- Joins motor and strain wave gear in a robot joint, and lets a wire tube pass through.
- Datum: axis and front end; positions run backward.
- 0 to 7 mm: ball bearing, 25 mm bore.
- 8 to 17 mm: the gear's wave generator, 27 mm bore, with a 3 × 3 × 8 mm key. It is pressed on from the front.
- 29 to 36 mm: second 25 mm bearing, pressed on from the back. It locates the shaft and takes up to 120 N of thrust.
- 36 to 74 mm: rotor hub, 24 mm bore, pressed on from the back against that bearing.
- Between generator and second bearing, a fixed ring leaves a 34 mm opening.
- Inside, a 19.05 mm tube turns slowly on the same axis.
- About 2 N m at 3,030 rpm.
- 12,000 a year.

The wire tube sets the bore at 20 mm, which leaves 0.47 mm all round. Drawn C45 tube saves drilling it; the outside is turned and the seats are ground.

The diameters rise from both ends to a 28 mm collar, so every part slides freely to its own seat. The collar is 12 mm long. It stops the generator on one side and the second bearing on the other, with 1.5 mm of face for the bearing's inner ring. It also clears the 34 mm opening.

The seats for generator and hub are 0.12% over their bores, for a firm press. A 1 mm cone leads from the bearing's seat down to the hub's. The thinnest wall is 1.7 mm, under the keyway. Under the hub it is 2 mm, where 2 N m gives only 1.4 MPa of shear.

CAD program (OpenSCAD, mm):

```openscad
// Large motor shaft. Its front end lies at z = -64, and z runs backward.

$fn = 96;

face = -69;
flange_t = 12;
spline_t = 10;
bearing = [25, 37, 7];  // bore, outside, width
shoulder_t = 3;
shaft_seal = [30, 37, 4];  // bore, outside, width
key = [3, 8, 1.8];  // width, length, depth in the shaft
shaft_d = 28;
shaft_bore = 20;
cam_seat = 27;
hub_seat = 24;
stack = 16;

spline_z = face + flange_t;  // the gear's output face
floor_z = -stack - 4;  // the motor side of the bulkhead
seal_z = floor_z - 1 - shaft_seal[2];  // the shaft seal, between the gear's grease and the motor
shoulder_z = seal_z - shoulder_t;  // the inner shaft bearing's back: against the housing's shoulder and the rotor hub's nose
bearing_z = shoulder_z - bearing[2];  // its front: against the lock ring and the shaft's collar

BEARING_GRIP = 0.01;
PRESS = 0.0012;  // the strain of a press fit between ground seats
SHAFT_TOP = 10;
LEAD_IN = 1;
end_chamfer = 0.4;

// The shaft that is pressed into a bore of d.
function tight(d) = round(d * (1 + PRESS) * 1000) / 1000;

// Half the section of the shaft, in (radius, z).
module motor_shaft_profile() {
    bore = shaft_bore / 2;
    journal = (bearing[0] + BEARING_GRIP) / 2;
    cam = tight(cam_seat) / 2;
    hub = tight(hub_seat) / 2;
    nose = spline_z - bearing[2];
    shoulder = spline_z + spline_t;

    polygon([
        [bore, nose],
        [journal - end_chamfer, nose],
        [journal, nose + end_chamfer],
        [journal, spline_z],
        [cam, spline_z],
        [cam, shoulder],
        [shaft_d / 2, shoulder],
        [shaft_d / 2, bearing_z],
        [journal, bearing_z],
        [journal, shoulder_z - LEAD_IN],
        [hub, shoulder_z],
        [hub, SHAFT_TOP - end_chamfer],
        [hub - end_chamfer, SHAFT_TOP],
        [bore, SHAFT_TOP]
    ]);
}

module make_key() {
    width = key[0];
    length = key[1];
    linear_extrude(width)
        hull()
            for (side = [-1, 1])
                translate([side * (length - width) / 2, 0])
                    circle(d = width);
}

difference() {
    rotate_extrude()
        motor_shaft_profile();

    // The wave generator's keyway, DIN 6885 A.
    translate([cam_seat / 2 - key[2], 0, spline_z + (1 + spline_t) / 2])
        rotate([0, 90, 0])
            make_key();
}
```
